Please design the cross member that carries the front edge of a robot's electronics deck and ties two gearboxes together at the top. The datum is the plane of the gearbox roofs, midway between them. Each roof has an upright 1/4-20 thread, 170 mm to either side of the middle. The deck, a 6.35 mm plastic sheet, must lie 25.4 mm above the roofs, level with its rear support. One bolt on each side goes down through deck and bar into the roof.

The front half of the deck weighs about 20 N. Motor leads will be tied to the bar 56 mm left of the middle, where the deck has a 5 mm hole for the tie, centred 3 mm behind the bar. It works indoors, and we build one machine a year.

A 25.4 mm gap between roof and deck is exactly one size of T-slot bar, so a sawn length of 6063-T6 needs no packing or machining to height. It is 368.3 mm long, which leaves 14 mm beyond each bolt.

Two upright 6.8 mm holes, 340 mm apart, clear the 1/4-20 bolts. They run down the middle of the slots and shave only 0.15 mm off each lip. The bolt clamps deck, bar and gearbox roof in one stack, so the ends need no threads.

Bending is slight. Even with 20 N at the centre the moment is 20 x 340 / 4 = 1.7 N m, about 2 MPa on the lip strips alone. The motor leads need no feature of their own, since a cable tie goes round bar and deck together, through the hole in the deck.

The part in FreeCAD (millimetres):

```python
"""Front bar. x runs along it to the right, z is up; the origin is the bar's centre, 12.7 mm above the gearbox roofs."""

import math
import FreeCAD as App
import Part
from FreeCAD import Vector

INCH = 25.4
SIDES = (-1, 1)  # left, right
QUARTER = INCH / 4
QUARTER_CLEAR = 6.8
BAR = INCH
SLOT_W, LIP, CAVITY_W, WEB, CORE_W, CORE_D = 6.5, 2.2, 14.6, 2.2, 9, 5.2
BAR_CORNER, FLUTE_W, FLUTE_DEEP, FLUTES_AT = 1.2, 2, 0.15, (-9.4, -5.8, 5.8, 9.4)
END_TAP_DEEP, ACCESS_D = 14, 5.2  # tapped ends and key holes, for other bars of this section; the front bar has neither
INNER_X = 170
FRONT_BAR_LENGTH = 14.5 * INCH
FRONT_BAR = (FRONT_BAR_LENGTH, [], [], [s * INNER_X for s in SIDES], QUARTER_CLEAR)


def bar_outline():
    """Corners of the extrusion's outside, counterclockwise: four faces, each with its T-slot and flutes."""
    top, slope = BAR / 2, WEB / math.sqrt(2)
    slot = [(SLOT_W / 2, top), (SLOT_W / 2, top - LIP), (CAVITY_W / 2, top - LIP), (CAVITY_W / 2, CAVITY_W / 2 + slope), (CORE_W / 2 - slope, CORE_W / 2)]
    flutes = [p for at in FLUTES_AT[:1:-1] for p in ((at + FLUTE_W / 2, top), (at, top - FLUTE_DEEP), (at - FLUTE_W / 2, top))]
    half = flutes + slot
    face = [(top, top), *half, *[(-t, n) for t, n in half[::-1]]]
    return [(t * c - n * s, t * s + n * c) for c, s in ((1, 0), (0, 1), (-1, 0), (0, -1)) for t, n in face]


def make_bar(length, tapped, level, upright, upright_d):
    points = [Vector(-length / 2, y, z) for y, z in bar_outline()]
    section = Part.Face(Part.makePolygon(points + points[:1]))
    bar = section.extrude(Vector(length, 0, 0))
    corners = [e for e in bar.Edges if min(abs(e.CenterOfMass.y), abs(e.CenterOfMass.z)) > BAR / 2 - 0.01]
    bar = bar.makeFillet(BAR_CORNER, corners)
    bar = bar.cut(Part.makeCylinder(CORE_D / 2, length, Vector(-length / 2, 0, 0), Vector(1, 0, 0)))
    for end in tapped:
        x = end * (length - END_TAP_DEEP) / 2 - END_TAP_DEEP / 2
        bar = bar.cut(Part.makeCylinder(QUARTER / 2, END_TAP_DEEP, Vector(x, 0, 0), Vector(1, 0, 0)))
    for x in level:
        bar = bar.cut(Part.makeCylinder(ACCESS_D / 2, BAR, Vector(x, -BAR / 2, 0), Vector(0, 1, 0)))
    for x in upright:
        bar = bar.cut(Part.makeCylinder(upright_d / 2, BAR, Vector(x, 0, -BAR / 2)))
    return bar


result = make_bar(*FRONT_BAR)
Part.show(result)
```
